This part closes the wet end of a ballast cylinder in a model submarine. The cylinder is PVC, 90 mm outside and 84 mm in the bore. Take its end face as datum. The bore's mouth is coned, from 85.4 mm at the face to 84 mm about 2 mm in.

A hose elbow with a 10 mm long M5 thread screws in from outside, on the axis; all the ballast water passes through it. Inside, the piston normally turns back 9 mm from the datum. Outside the cylinder is the dry hull.

At 5 m depth the water in the tank stands at 0.5 bar and tries to push this part off with 277 N. It never has to come off again. Quantity: one a year.

The cylinder is PVC and the joint is permanent, so I turn the head from PVC rod and cement it in.

A flange 90 mm across and 6 mm thick seats on the cylinder's end. A spigot of 83.9 mm enters the bore by 6 mm, with 0.1 mm of play for the cement, and stays 3 mm short of the piston's normal turning point. Beyond the cone and the spigot's 0.5 mm chamfer, about 3.2 mm of close lap remains: π x 84 x 3.2 = 845 mm². The 277 N then shears the cement at 0.33 MPa, without counting the flange's face.

Flange and spigot together are 12 mm thick in the middle, which takes the elbow's full 10 mm of thread. Even 6 mm all over would bend at only 1.24 x 0.05 x 42² / 6² = 3 MPa.

The part in CadQuery (millimetres):

```python
"""Tank head."""

import cadquery as cq

BOND = 0.1
TANK_D = 90
TANK_BORE = 84
TANK_FLANGE = 6
HEAD_SPIGOT = 6
PORT_D = 5

result = (
    cq.Workplane("XY")
    .workplane(offset=-TANK_FLANGE)
    .circle(TANK_D / 2)
    .extrude(TANK_FLANGE)
    .faces("<Z")
    .edges()
    .chamfer(0.5)
    .union(
        cq.Workplane("XY")
        .circle((TANK_BORE - BOND) / 2)
        .extrude(HEAD_SPIGOT)
        .faces(">Z")
        .edges()
        .chamfer(0.5)
    )
    .cut(
        cq.Workplane("XY")
        .workplane(offset=-TANK_FLANGE)
        .circle(PORT_D / 2)
        .extrude(TANK_FLANGE + HEAD_SPIGOT)
    )
)
```
